The forearm links a welding robot's fourth axis to its wrist and houses two wrist motors. Datum: centre of its root face; x forward along the fourth axis, y left, z up; mm.

- Root: hollow shaft, bore 58; eight M6 and two 5 mm pins on a 69 circle.
- Wrist housing at x 310: M5 at y −62, z 0 and ±28, and at y −95, z 0; 4 mm pins at y −61, z ±14. Two shafts with 22 mm nuts pass at y −85, z ±20.
- Motors and gearbox fill x 79 to 258, y −106 to −32, z ±41. The gearbox stands on y −97: four M5 at x 239 and 252, z ±6; 6 mm pins at x 240, z ±33. It goes in from the left.
- A 30 mm torch hose leaves the root's bore and must stay reachable.
- The user's brackets: M4 from the right at x 131, y −68, z ±49.5 and at x 254, y −76, z ±47.5; M6 at x 7, from above and below at y −47 and from the left at z 0.
- 450 N·m bending at the root; spatter outside.
- 1,500 a year.

The hose needs the left half free, so the structure is a trough on the right only, open to the left for motors and gearbox. It is sand cast in A356 over one core, with walls of about 4 to 5 mm.

An open trough twists easily. Its rim therefore turns inward, 8 mm thick, with sixteen M4 threads for a plate that closes it into a box. Further threads take a light cover over the hose.

The one-sided beam bends the root flange where it joins. The flange is 19 mm thick, with a 4 mm fillet at that corner. At 450 N·m the most loaded of the eight M6 takes 4 × 450 / (8 × 0.069) = 3.3 kN, well within its preload.

The front flange is 12 mm thick, with pockets milled behind it for the M5 heads. Gearbox seat, root face and front face are machined, and carry the pin holes that keep the shafts in line.

CAD program (CadQuery, mm):

```python
"""Forearm. The origin lies on the fourth axis, 280 mm behind the root face: x here is the brief's x plus 280."""

import math
import cadquery as cq

X, Y, Z = cq.Vector(1, 0, 0), cq.Vector(0, 1, 0), cq.Vector(0, 0, 1)
DRAFT = 1.5


def facing(at, way):
    """The plane through a point whose normal is way."""
    return cq.Plane(cq.Vector(at), Y if abs(way.x) > 1e-6 else X, way)


def side(y):
    """The plane in which a side view is drawn: x forward, z up; its normal points to the right."""
    return cq.Plane(cq.Vector(0, y, 0), X, -Y)


def oblong(u0, u1, v0, v1, radius=0):
    return [(u0, v0, radius), (u1, v0, radius), (u1, v1, radius), (u0, v1, radius)]


def centred(width, height, radius=0, at=(0, 0)):
    return oblong(at[0] - width / 2, at[0] + width / 2, at[1] - height / 2, at[1] + height / 2, radius)


def mirrored(half):
    return half + [(u, -v, radius) for u, v, radius in half[::-1]]


def inset(corners, by):
    """The counter-clockwise convex polygon, moved inward all round."""
    points, moved = [cq.Vector(c[0], c[1]) for c in corners], []
    for k, p in enumerate(points):
        a, b = (p - points[k - 1]).normalized(), (points[(k + 1) % len(points)] - p).normalized()
        q = p + (Z.cross(a) + Z.cross(b)) * (by / (1 + a.dot(b)))
        moved.append((q.x, q.y, max(corners[k][2] - by, 0.5) if corners[k][2] else 0))
    return moved


PITCH = {4: 0.7, 5: 0.8, 6: 1}
CLEAR = {5: 5.5, 6: 6.6}
MARK_WIDTH, MARK_DEPTH, MARK_LENGTH = 1.5, 1, 8

STOCK = 3  # height of the cut over the gearbox seat, which is cast 2 mm proud
J4_BORE = 58
J4_SCREW_RADIUS = (J4_BORE + 80) / 4
FOREARM_ROOT = 280
SEAM_Y, RIM_Y, FOREARM_END = -30, -32, 590
FOREARM_SHAPE = [(274, 54, -74, 52), (325, 54, -114, 52), (440, 54, -114, 51), (505, 54, -113, 50), (596, 50, -108, 48)]
FOREARM_ROOM = [(292, 49.5, -78, 0), (330, 49.5, -109, 0), (440, 49.5, -109.5, 0), (505, 49.5, -108.5, 0), (580, 46, -104, 0)]
FOREARM_FULLNESS = 4.5
ROOT_FLANGE, END_FLANGE, LUG_FLAT, LUG_X, GEARBOX_SEAT = 299, 578, 50.4, 428, -97
ROOT_FILLET = 4  # the one-sided beam bends the root flange where the rim meets it
RIM_UNDER, RIM_HALF = -40, 42  # the rim turns inward, and the plate screwed along it closes the trough into a box
CAST_OPENING = mirrored([(ROOT_FLANGE + 6, -28, 5), (ROOT_FLANGE + 32, -39, 10), (545, -39, 10), (575, -33, 5)])
SHAFT_Y = -85
SHAFT_Z = 20
PINION_NUT_D = 22
GEARBOX_PADS = [oblong(514, *pad, 3) for pad in ((526, -50, -27), (538, -11, 11), (526, 27, 50))]
RIM_SCREWS = [*((x, 46) for x in (319, 347, 375, 403, 452, 480, 508)), (584, 14)]
FLANKS = [(411, -68, 49.5), (534, -76, 47.5)]

# kind, places of the mouths, direction out of the hole, diameter, depth
FOREARM_HOLES = [
    ("pocket", [(FOREARM_ROOT, 0, 0)], -X, J4_BORE, ROOT_FLANGE - FOREARM_ROOT + 1),
    ("drill", [
        (FOREARM_ROOT, J4_SCREW_RADIUS * math.cos(math.radians(a)), J4_SCREW_RADIUS * math.sin(math.radians(a)))
        for a in (22.5 + 45 * k for k in range(8))], -X, CLEAR[6], ROOT_FLANGE - FOREARM_ROOT),
    ("ream", [(FOREARM_ROOT, 0, s * J4_SCREW_RADIUS) for s in (1, -1)], -X, 5, 9),
    ("drill", [(FOREARM_END, y, z) for y, z in ((-62, 28), (-62, 0), (-62, -28), (-95, 0))], X, CLEAR[5], FOREARM_END - END_FLANGE),
    ("ream", [(FOREARM_END, -61, z) for z in (-14, 14)], X, 4, 7),
    ("drill", [(FOREARM_END, SHAFT_Y, s * SHAFT_Z) for s in (1, -1)], X, PINION_NUT_D + 2, FOREARM_END - END_FLANGE + 4),
    ("tap", [(x, GEARBOX_SEAT, z) for x in (519, 532) for z in (-6, 6)], Y, 5, 9.5),
    ("ream", [(520, GEARBOX_SEAT, z) for z in (-33, 33)], Y, 6, 5),
    ("tap", [(x, RIM_Y, s * z) for x, z in RIM_SCREWS for s in (-1, 1)], Y, 4, 10),
    *(("tap through" if x == LUG_X else "tap", [(x, -22, s * LUG_FLAT)], Z * s, 4, 9) for x in (288, LUG_X) for s in (1, -1)),
    ("tap", [(561, RIM_Y, z) for z in (-42.5, 42.5)], Y, 4, 10),
    *(("tap", [(287, y, z)], out, 6, 8) for y, z, out in ((-47, 54, Z), (-47, -54, -Z), (46, 0, Y))),
    *(("tap", [(x, y, s * z) for s in (1, -1)], -Y, 4, 10) for x, y, z in FLANKS),
    *(("spot", [(x, y - 34, s * z) for s in (1, -1)], -Y, 8, 34) for x, y, z in FLANKS)]


def corner_arcs(corners):
    """Start, middle and end of the arc at each corner (u, v, radius) of a polygon."""
    points, arcs = [cq.Vector(c[0], c[1]) for c in corners], []
    for k, (_, _, radius) in enumerate(corners):
        p = points[k]
        a, b = (points[k - 1] - p).normalized(), (points[(k + 1) % len(points)] - p).normalized()
        half = math.acos(a.dot(b)) / 2
        run = radius / math.tan(half)
        arcs.append((p + a * run, p + (a + b).normalized() * (radius / math.sin(half) - radius), p + b * run) if radius else (p, p, p))
    return arcs


def outline(corners, plane):
    """A polygon with rounded corners (u, v, radius)."""
    arcs = corner_arcs(corners)
    last = arcs[-1][2]
    sketch = cq.Workplane(plane).moveTo(last.x, last.y)
    for a, m, b in arcs:
        if (a - last).Length > 1e-6:
            sketch = sketch.lineTo(a.x, a.y)
        if (b - a).Length > 1e-6:
            sketch = sketch.threePointArc((m.x, m.y), (b.x, b.y))
        last = b
    return sketch.close()


def prism(corners, plane, height):
    return outline(corners, plane).extrude(height, clean=False)


def drafted(corners, y, height):
    """An outline on the parting at y, drawn to one side with draft: to the right, or to the left if height is negative."""
    tip = inset(corners, abs(height) * math.tan(math.radians(DRAFT)))
    return cq.Workplane(obj=cq.Solid.makeLoft([outline(corners, side(y)).val(), outline(tip, side(y - height)).val()], True))


def cross_section(x, half, low, mid, slope):
    """The outline across X at x: half the width at height mid, down to low. It leans in from mid by slope, the draft."""
    high, power = low - mid, FOREARM_FULLNESS
    lean = min(slope * abs(high), 0.6 * half)
    turns = [k * math.pi / 400 for k in range(401)]
    rise = [abs(math.sin(t)) ** (2 / power) if 0 < k < 400 else 0 for k, t in enumerate(turns)]
    fine = [cq.Vector(x, mid + high * r, -(half - lean * r) * math.copysign(abs(math.cos(t)) ** (2 / power), math.cos(t))) for t, r in zip(turns, rise)]
    run = [0]
    for a, b in zip(fine, fine[1:]):
        run.append(run[-1] + (b - a).Length)
    points, i = [fine[0]], 0
    for k in range(1, 12):
        s = run[-1] * k / 12
        while run[i + 1] <= s:
            i += 1
        points.append(fine[i] + (fine[i + 1] - fine[i]) * ((s - run[i]) / (run[i + 1] - run[i])))
    points.append(fine[-1])
    ways = [cq.Vector(0, way * high, lean).normalized() * (run[-1] / 12) for way in (1, -1)]
    return cq.Wire.assembleEdges([
        cq.Edge.makeSpline(points, tangents=ways, parameters=list(range(13)), scale=False),
        cq.Edge.makeLine(cq.Vector(x, mid, half), cq.Vector(x, mid, -half))])


def even(rows):
    """Rows at even steps, on curves that pass through the given ones and never overshoot them: a loft through uneven sections bulges."""
    steps = [math.hypot(b[0] - a[0], max(abs(v - u) for u, v in zip(a[1:], b[1:]))) for a, b in zip(rows, rows[1:])]
    rates = [[(v - u) / h for u, v in zip(a, b)] for a, b, h in zip(rows, rows[1:], steps)]
    slopes = [rates[0], *([2 * p * q / (p + q) if p * q > 0 else 0 for p, q in zip(a, b)] for a, b in zip(rates, rates[1:])), rates[-1]]
    out, count = [], min(max(round(sum(steps) / 15), 20), 40)
    for i in range(count):
        s, k = i * sum(steps) / (count - 1), 0
        while k < len(steps) - 1 and s > steps[k]:
            s, k = s - steps[k], k + 1
        t, h = s / steps[k], steps[k]
        out.append([
            (1 + 2 * t) * (1 - t) ** 2 * a + t * (1 - t) ** 2 * h * p + t * t * (3 - 2 * t) * b + t * t * (t - 1) * h * q
            for a, b, p, q in zip(rows[k], rows[k + 1], slopes[k], slopes[k + 1])])
    return out


def forearm_half(rows, mid):
    """A smooth solid along X through rows (x, half width, y0, y1), of which it keeps what lies below mid."""
    rows = even(rows)
    near = [(rows[max(k - 1, 0)], rows[min(k + 1, len(rows) - 1)]) for k in range(len(rows))]
    steep = [min(math.hypot(1, abs(b[1] - a[1]) / (b[0] - a[0])), 4) for a, b in near]
    sections = [cross_section(*r[:3], mid, math.tan(math.radians(DRAFT)) * s) for r, s in zip(rows, steep)]
    return cq.Workplane(obj=cq.Solid.makeLoft(sections))


def hole_section(kind, d, depth):
    """Half section (diameter, z) of one hole, from its mouth down."""
    if kind in ("tap", "ream"):
        core, deep = drilled_first(kind, d, depth)
        return [(0, 0), (d, 0), (d, -depth), (core, -depth), (core, -deep), (0, -deep - core / 2 * math.tan(math.radians(20)))]
    return [(0, 0), (d, 0), (d, -depth), (0, -depth)]


def drilled_first(kind, d, depth):
    """Diameter and depth of the drill that goes before a tap or reamer."""
    if kind == "tap":
        return d - PITCH[d], depth + 2 * PITCH[d]
    return d - 0.2, depth + 1


def drill(part, kind, at, out, d, depth):
    """Cuts a table of holes into the part."""
    profile = [(u / 2, z) for u, z in hole_section(kind, d, depth)]
    cutter = cq.Workplane("XZ").polyline(profile).close().revolve(360, (0, 0, 0), (0, 1, 0), clean=False).val()
    cutters = [cutter.moved(facing(p, out).location) for p in at]
    return part.cut(cq.Workplane("XY").newObject(cutters), clean=False)


def level(corners, y, height):
    """A milled face or pocket: all above y goes."""
    return prism(corners, facing((0, y, 0), Y), height + 0.5)


def forearm_core():
    opening = drafted(CAST_OPENING, SEAM_Y, 12).union(drafted(CAST_OPENING, SEAM_Y, -32))
    rim = (
        cq.Workplane("XY")
        .box(END_FLANGE - ROOT_FLANGE, -RIM_UNDER, 120, centered=False)
        .translate((ROOT_FLANGE, RIM_UNDER, -60))
        .cut(opening)
    )
    room = (
        forearm_half(FOREARM_ROOM, SEAM_Y + 1)
        .intersect(drafted(oblong(ROOT_FLANGE + 4, END_FLANGE - 2, -80, 80), SEAM_Y + 2, 100), clean=False)
        .cut(rim, clean=False)
    )
    for pad in GEARBOX_PADS:
        room = room.cut(drafted(pad, -112, -112 - GEARBOX_SEAT - 2), clean=False)
    bosses = (
        cq.Workplane("XZ", origin=(0, SEAM_Y, 0))
        .pushPoints([(x, s * z) for x, _, z in FLANKS for s in (1, -1)])
        .circle(7)
        .extrude(90)
    )
    return room.cut(bosses, clean=False)


def forearm_outside():
    flange = prism(
        [(SEAM_Y, -52.5, 0), (-15, -52, 20), (46, -34, 42), (46, 34, 42), (-15, 52, 20), (SEAM_Y, 52.5, 0)],
        facing((270, 0, 0), X), 40,
    ).intersect(drafted(oblong(FOREARM_ROOT - 4, ROOT_FLANGE + 3.5, -80, 80), SEAM_Y, -90))
    casting = (
        forearm_half(FOREARM_SHAPE, SEAM_Y)
        .intersect(drafted(oblong(FOREARM_ROOT - 4, FOREARM_END + 4, -80, 80), SEAM_Y + 1, 100), clean=False)
        .union(flange, clean=False)
    )
    for s in (1, -1):
        casting = casting.union(drafted(centred(24, 12.5, 2, (LUG_X, s * 46.3)), SEAM_Y, -16), clean=False)
    return casting


forearm = forearm_outside().cut(forearm_core(), clean=False)

# rim
rim_cut = level(oblong(235, 635, -90, 90), RIM_Y, 85)
for island in (
    oblong(270, ROOT_FLANGE + ROOT_FILLET, -LUG_FLAT, LUG_FLAT),
    oblong(LUG_X - 10, LUG_X + 10, RIM_HALF, LUG_FLAT),
    oblong(LUG_X - 10, LUG_X + 10, -LUG_FLAT, -RIM_HALF),
):
    rim_cut = rim_cut.cut(level(island, RIM_Y - 1, 88))

FOREARM_SKIMS = [
    rim_cut,
    # root flange, with a fillet at the foot of its walls
    level(oblong(ROOT_FLANGE, ROOT_FLANGE + 48, -80, 80), RIM_Y, 85).faces("<Y").edges().fillet(ROOT_FILLET),
    # opening
    level(oblong(ROOT_FLANGE + 22, 553, -RIM_HALF, RIM_HALF, 10.5), RIM_UNDER - 2, 10),
    # root screw seats
    level(oblong(ROOT_FLANGE, ROOT_FLANGE + 24, -32, 32, 10.5), -42, 10 + ROOT_FILLET),
    # end screw seats
    level(oblong(END_FLANGE - 24, END_FLANGE, -38, 38, 5.5), -69, 37),
    # deep screw seat
    level(oblong(END_FLANGE - 24, END_FLANGE, -16, 16, 10.5), -101, 32),
    # gearbox seat
    level(oblong(502, 552, -39, 39, 10.5), GEARBOX_SEAT, STOCK),
    # root face
    prism(oblong(-180, 130, -140, 140), facing((FOREARM_ROOT, 0, 0), -X), 8.5),
    # end face
    prism(oblong(-190, 50, -140, 140), facing((FOREARM_END, 0, 0), X), 8.5),
]
for cut in FOREARM_SKIMS:
    forearm = forearm.cut(cut, clean=False)

for holes in FOREARM_HOLES:
    forearm = drill(forearm, *holes)

# A radial notch that ends at radius 50. Each joint has one on either side, and they line up at its zero.
mark = prism(
    centred(MARK_LENGTH + MARK_WIDTH, MARK_WIDTH, MARK_WIDTH / 2),
    cq.Plane(cq.Vector(FOREARM_ROOT, 0, 50 - MARK_LENGTH / 2), Z, -X),
    -MARK_DEPTH,
)
forearm = forearm.cut(mark, clean=False)

result = cq.Workplane("XY").newObject(forearm.solids().vals())
```
